Two of these limit the swing of a robot's elbow, so 1,000 are needed a year. Each screws into a spot face, 32 mm across and 2 mm deep, on an aluminium arm, where there is room for an M16 thread 30 mm deep. It carries a polyurethane sleeve, 36 mm outside, 20 mm bore and 14 mm long, with a bead at its outer end that narrows the bore to 18.5 mm over 2.5 mm. At its inner end the bore flares to 23.3 mm over 1.5 mm. A steel block on the elbow strikes the sleeve between 5 and 17 mm above the spot face, 100 mm from the joint's axis. The elbow itself sweeps past 20 mm above that face. At the drive's peak of 960 N m the part must not yield. It must come out with a spanner once the sleeve is off.

The blow is 960 / 0.1 = 9.6 kN, at about 11 mm above the face. A plain stud would bend in its thread, so I turn a 28 mm collar, 3 mm thick, that bears on the spot face. About 23 kN of preload keeps it seated under 9,600 × 11 = 106 N m. That is some 170 MPa in the 13 mm thread relief.

Above the collar the pin narrows from 23 to 20 mm, where the bending stress is 9,600 × 6.5 / 785 = 79 MPa. I use quenched and tempered 42CrMo4 for the run-in at full speed, where the pin should bend and not break.

The M16 shank is 24 mm long: 4 mm of relief under the collar, then 20 mm of thread for its hold in aluminium. A groove of 18.5 mm near the tip takes the sleeve's bead, with a 2 mm lip beyond it. The pin ends at 19 mm, 1 mm below the passing elbow. Flats 17 mm apart on the last 8 mm take the spanner and lie mostly under the sleeve.

The part in build123d (millimetres):

```python
"""J3 stop pin."""

import math
from collections import namedtuple
from dataclasses import dataclass
from functools import cache
from build123d import *

SPOT = 2  # depth of spot faces
PITCH = {3: 0.5, 4: 0.7, 5: 0.8, 6: 1, 8: 1.25, 10: 1.5, 12: 1.75, 16: 2, 20: 2.5}


def up(z, x=0, y=0):
    return Plane((x, y, z), (1, 0, 0), (0, 0, 1))


def on(plane, u, v):
    """A point of a work plane; opposite planes share their coordinates, so that one pattern serves both."""
    return plane.from_local_coords((-u if sum(plane.x_dir) < 0 else u, v, 0))


def frame(u0, v0, u1, v1, r=0):
    return [(u0, v0, r), (u1, v0, r), (u1, v1, r), (u0, v1, r)]


Arc = namedtuple("Arc", "start end centre r")  # r is negative where the outline turns clockwise


def corner_arcs(corners):
    """The arcs of a polygon whose corners are (u, v) or (u, v, radius)."""
    points, arcs = [Vector(c[0], c[1]) for c in corners], []
    for k, corner in enumerate(corners):
        p, r = points[k], corner[2] if len(corner) > 2 else 0
        a, b = (p - points[k - 1]).normalized(), (points[(k + 1) % len(points)] - p).normalized()
        turn = math.atan2(a.cross(b).Z, a.dot(b))
        back, r = r * math.tan(abs(turn) / 2), math.copysign(r, turn)
        arcs.append(Arc(p - a * back, p + b * back, p - a * back + Vector(-a.Y, a.X) * r, r))
    return arcs


def arc_face(plane, arcs):
    edges = []
    for arc, following in zip(arcs, arcs[1:] + arcs[:1]):
        chord = arc.end - arc.start
        if chord.length > 1e-6:
            crown = arc.centre + Vector(chord.Y, -chord.X).normalized() * arc.r
            edges.append(Edge.make_three_point_arc(*(on(plane, p.X, p.Y) for p in (arc.start, crown, arc.end))))
        if (following.start - arc.end).length > 1e-6:
            edges.append(Edge.make_line(*(on(plane, p.X, p.Y) for p in (arc.end, following.start))))
    face = Face(Wire(edges))
    return face if face.normal_at().dot(plane.z_dir) > 0 else Face(Wire([e.reversed() for e in edges[::-1]]))


def outline(plane, corners):
    return arc_face(plane, corner_arcs(corners))


def turned_section(steps, edge=0.5):
    """(radius, z) round a section given anticlockwise as (diameter, z) or (diameter, z, chamfer); square outer corners are chamfered."""
    points, section = [Vector(s[0] / 2, s[1]) for s in steps], []
    for k, p in enumerate(points):
        a, b = p - points[k - 1], points[(k + 1) % len(points)] - p
        square = p.X > 0 and abs(a.dot(b)) < 1e-6 and a.cross(b).Z > 0
        size = steps[k][2] if len(steps[k]) > 2 else edge * (min(a.length, b.length) > 3.2 * edge)
        section += [p - a.normalized() * size, p + b.normalized() * size] if square and size else [p]
    return [(p.X, p.Y) for p in section]


def turn(steps, grooves=()):
    """A turned body along z, with outside grooves (diameter, z, width)."""
    revolve(outline(Plane.XZ, turned_section(steps)), Axis.Z)
    for d, z, width in grooves:
        revolve(outline(Plane.XZ, frame(d / 2, z, d, z + width)), Axis.Z, mode=Mode.SUBTRACT)


@dataclass
class Milled:
    """A pocket or face within an outline, from 'over' above its plane to depth below; count repeats it round the plane's normal."""
    plane: Plane
    corners: list
    depth: float = 0
    over: float = 0
    count: int = 1

    def cut(self, mode=Mode.SUBTRACT):
        floor, axis = outline(self.plane.offset(-self.depth), self.corners), Axis(self.plane.origin, self.plane.z_dir)
        floors = [floor.rotate(axis, 360 * k / self.count) for k in range(self.count)]
        extrude(floors, self.depth + self.over, dir=self.plane.z_dir, mode=mode)


Stop = namedtuple("Stop", "thread body body_l root foot length flats")  # the neck tapers from its root to STOP_D, which it reaches just inside the sleeve (the buffer)
STOP_D, STOP_LIP_L, STOP_RELIEF, STOP_BLEND = 20, 2, 4, 1.5
SHORT_BUFFER_L = 14
BEAD_D, BEAD_L = 18.5, 2.5  # a buffer's bead snaps into a groove under the pin's tip


def buffer_stop(thread, body, body_l, root, foot, buffer_l, flats):
    return Stop(thread, body, body_l, root, foot, foot + buffer_l + STOP_LIP_L, flats)


J3_PIN = buffer_stop(16, 28, 3, 23, 3, SHORT_BUFFER_L, 17)


def stop_thread_l(stop):
    return 1.5 * stop.thread


def stop_pin_steps(stop):
    end = -stop_thread_l(stop)
    neck = [(stop.root, stop.body_l), (STOP_D, stop.foot + STOP_BLEND), (STOP_D, stop.length, 1)] if stop.root else []
    return [(0, end), (stop.thread, end, 0.7 * PITCH[stop.thread]), (stop.thread, 0), (stop.body, 0), (stop.body, stop.body_l), *neck, (0, stop.length)]


def stop_pin_grooves(stop):
    relief = (round(stop.thread - 1.5 * PITCH[stop.thread], 1), -STOP_RELIEF, STOP_RELIEF)
    return [relief, (BEAD_D, stop.length - STOP_LIP_L - BEAD_L, BEAD_L)] if stop.root else [relief]


def stop_pin_flats(stop):
    top = stop.length if stop.flats < STOP_D else stop.body_l
    return Milled(up(top), frame(stop.flats / 2, -20, stop.flats / 2 + 20, 20), min(8, top - SPOT), count=2)


@cache
def stop_pin(stop):
    with BuildPart() as pin:
        turn(stop_pin_steps(stop), stop_pin_grooves(stop))
        stop_pin_flats(stop).cut()
    return pin.part


result = stop_pin(J3_PIN)
```
